Each side brush of a floor robot hangs under a small gear motor, and this hub joins the two. All heights are down from the underside of the motor's mounting plate. The 6 mm shaft, with a flat 0.5 mm deep, ends at 16 mm. Screw heads reach down 1.65 mm at 11.7 mm from the axis, and the hub turns beneath them. The brush's top face is at 19 mm; in it are a 12.1 mm socket, 5.2 mm deep, whose floor is 2.8 mm thick with a 5.5 mm hole, and a 3.2 mm driving hole 9 mm off the axis. The motor gives 0.6 Nm, and 1.5 Nm when it stalls. Brushes wear out and are changed from below. Splashing water; 2,000 hubs a year.

Changing a worn brush should disturb nothing but the brush. So the hub stays on the shaft, held by an M4 set screw on the flat, and the brush comes off with one M5 screw from below.

It is turned from 6061 aluminium, 24 mm across and 21 mm long. The top lies 3 mm under the plate, which clears the screw heads by 1.35 mm. An 11.9 mm spigot centres the brush. It is 5 mm long, 0.2 mm less than the socket, so the screw clamps the brush against the hub's shoulder and not against the spigot's end.

Friction alone shouldn't carry the torque. A 3 mm hole at 9 mm radius takes a pressed-in pin that enters the brush. At 1.5 Nm the pin sees 1.5 / 0.009 = 167 N, or 24 MPa in shear. The 24 mm diameter leaves 1.5 mm of metal outside that hole.

The model, in CadQuery:

```python
"""Brush hub. Z points up from the floor; the underside of the motor's mounting plate lies at Z = 63."""

import cadquery as cq

BRUSH_PIN_R = 9
BRUSH_HUB_TOP, BRUSH_HUB_FLOOR = 60, 47  # the ends of the bore for the motor's shaft
BRUSH_HUB_SECTION = [(0, 39), (5.5, 39), (5.95, 39.5), (5.95, 44), (12, 44), (12, BRUSH_HUB_TOP - 0.5), (11.5, BRUSH_HUB_TOP), (0, BRUSH_HUB_TOP)]

hub = (
    cq.Workplane("XZ")
    .polyline(BRUSH_HUB_SECTION)
    .close()
    .revolve(360, (0, 0, 0), (0, 1, 0))
    .faces(">Z")
    .workplane(origin=(0, 0, 0))
    .pushPoints([(0, 0)])
    .hole(6, BRUSH_HUB_TOP - BRUSH_HUB_FLOOR)
    .pushPoints([(0, 0)])
    .hole(5)
)
hub = hub.cut(cq.Workplane("YZ", origin=(1, 0, 54)).circle(4 / 2).extrude(12))
hub = (
    hub.faces(">Z")
    .workplane(origin=(0, 0, 0))
    .pushPoints([(-BRUSH_PIN_R, 0)])
    .hole(3)  # for the pin that drives the brush
)

result = hub
```
